Between the two planetary stages of a toy gearmotor, one part has to take the turning of three planets and drive the next three, at about 1,170 rpm in grease. From the upper faces of the output-side planets as z 0, those planets are 3 mm thick with 12 teeth of module 0.5 at 25 degrees, and need a 9-tooth sun between them; the output hub's face lies at z -3.1 mm, the motor-side planets sit from z 1.5 to 4.5 mm with 2.3 mm bores on a 5.25 mm radius, and the motor plate closes the space at z 4.7 mm. All of it turns inside ring teeth that leave 15.6 mm, all planets are acetal, the part passes about 0.03 N m at stall, and a year takes 200,000.

Sun, plate and three planet pins are moulded as one piece, so nothing needs pressing together in so small a space. PA6 is tough at the pins' roots and pairs well with acetal planets.

The plate is 14.6 mm in diameter, 0.5 mm clear of the ring's teeth all round, and 1.2 mm thick, which leaves 0.2 mm to the planets below. It has no bearing: the three planets round the sun centre it.

The pins are 2.2 mm thick and 3.1 mm long, giving 0.1 mm of play. Each carries 0.03 N m / (3 x 5.25 mm) = 1.9 N, under 4 MPa of bending. Their tips are bevelled, so planets drop on.

The sun is 3.1 mm long and bevelled at its free end to find its way between the planets. A 1.6 mm bore cores it and evens out the wall.

The mould parts at the plate, with the sun on one side and the pins on the other.

CAD program (build123d, mm):

```python
"""Planet carrier. First carrier, with the sun of the second stage.

z points to the motor, as in the brief, but the brief's z 0, the upper faces of the output-side planets, lies at z 12.8 here.
"""

import math
from build123d import *

PLAY = 0.2
GAP = 0.1
LEAD_IN = 0.4
BACKLASH = 0.2
MODULE = 0.5
SUN_TEETH = 9
PLANET_TEETH = 12
SMALL_ADDENDUM, SMALL_DEDENDUM = 0.85, 1.1  # in modules
PLANET_R = MODULE * (SUN_TEETH + PLANET_TEETH) / 2
PLANET_T = 3
PLANET_PIN = 2.2
CARRIER_D = 14.6
STAGE_Z = (14.3, 9.8)
SIDES = (-1, 1)


def discs(d, spots=((0, 0),)):
    with BuildSketch() as s:
        with Locations(*spots):
            Circle(d / 2)
    return s.sketch


def polygon(points, r=0):
    with BuildSketch() as s:
        with BuildLine():
            Polyline(*points, close=True)
        make_face()
        if r:
            fillet(s.vertices(), r)
    return s.sketch if s.face().normal_at().Z > 0 else Sketch([-s.face()])


def polar(r, degrees):
    return (r * math.cos(math.radians(degrees)), r * math.sin(math.radians(degrees)))


def pad(outline, z0, z1, draft=0, plane=Plane.XY, mode=Mode.ADD):
    """Extrudes the outline from height z0 to z1; with draft it narrows toward z1."""
    solid = extrude(outline, abs(z1 - z0), taper=draft, mode=Mode.PRIVATE)
    solid = plane.offset(z0).location * (solid if z1 > z0 else solid.mirror(Plane.XY))
    if mode != Mode.PRIVATE:
        add(solid, mode=mode)
    return solid


def pocket(outline, z0, z1, draft=0, plane=Plane.XY):
    pad(outline, z0, z1, draft, plane, Mode.SUBTRACT)


def turned(profile, places=(Location(),), mode=Mode.ADD):
    """Revolves (radius, height) points, or a sketch of them, about z at each place."""
    sketch = profile if isinstance(profile, Sketch) else polygon(profile)
    solid = revolve(Plane.XZ * sketch, Axis.Z, mode=Mode.PRIVATE)
    add([place * solid for place in places], mode=mode)


def lead_in(d, end, way, depth=LEAD_IN, spots=((0, 0),)):
    """Bevels the rim of a pin or gear of this diameter, at its end that looks along way (1 or -1) in z."""
    turned([(d / 2 - depth, end), (d / 2 + GAP, end), (d / 2 + GAP, end - way * (depth + GAP))], [Pos(spot) for spot in spots], Mode.SUBTRACT)


def toothed(teeth, flank):
    """A gear's outline, one tooth on +x. flank: (radius, half angle) at the root, then at three points of the involute."""
    edges = []
    for k in range(teeth):
        mid = 360 * k / teeth
        up, down = ([polar(r, mid + way * a) for r, a in flank] for way in SIDES)
        radial = flank[1][0] > flank[0][0]
        edges += ([Edge.make_line(*up[:2])] if radial else []) + [Edge.make_three_point_arc(*up[1:]), Edge.make_line(up[-1], down[-1])]
        edges += [Edge.make_three_point_arc(*down[:0:-1])] + ([Edge.make_line(down[1], down[0])] if radial else [])
        edges.append(Edge.make_line(down[0], polar(flank[0][0], mid + 360 / teeth - flank[0][1])))
    return Sketch([Face(Wire(edges))])


def spur(module, teeth, pressure=20, addendum=1, dedendum=1.25, thinning=BACKLASH / 2):
    pitch = module * teeth / 2
    base, root, tip = pitch * math.cos(math.radians(pressure)), pitch - dedendum * module, pitch + addendum * module

    def involute(r):
        roll = math.acos(min(base / r, 1))
        return math.tan(roll) - roll

    def half(r):
        return math.degrees(math.pi / 2 / teeth - thinning / 2 / pitch + involute(pitch) - involute(r))

    foot = max(base, root)
    return toothed(teeth, [(r, half(r)) for r in (root, foot, (foot + tip) / 2, tip)])


def small_spur(teeth):
    return spur(MODULE, teeth, 25, SMALL_ADDENDUM, SMALL_DEDENDUM, 0.05)


def small_tip(teeth):
    return MODULE * (teeth + 2 * SMALL_ADDENDUM)


PLANET_SPOTS = [polar(PLANET_R, 120 * k) for k in range(3)]


def planet_pins(foot):
    pad(discs(PLANET_PIN, PLANET_SPOTS), foot, foot + PLANET_T + GAP)
    lead_in(PLANET_PIN, foot + PLANET_T + GAP, 1, 0.3, PLANET_SPOTS)


under, top = STAGE_Z[1] + PLANET_T + PLAY, STAGE_Z[0] - GAP
with BuildPart() as part:
    pad(small_spur(SUN_TEETH), STAGE_Z[1] + GAP, under)
    lead_in(small_tip(SUN_TEETH), STAGE_Z[1] + GAP, -1)
    pad(discs(CARRIER_D), under, top)
    planet_pins(top)
    pocket(discs(1.6), STAGE_Z[1], under)

result = part.part
```
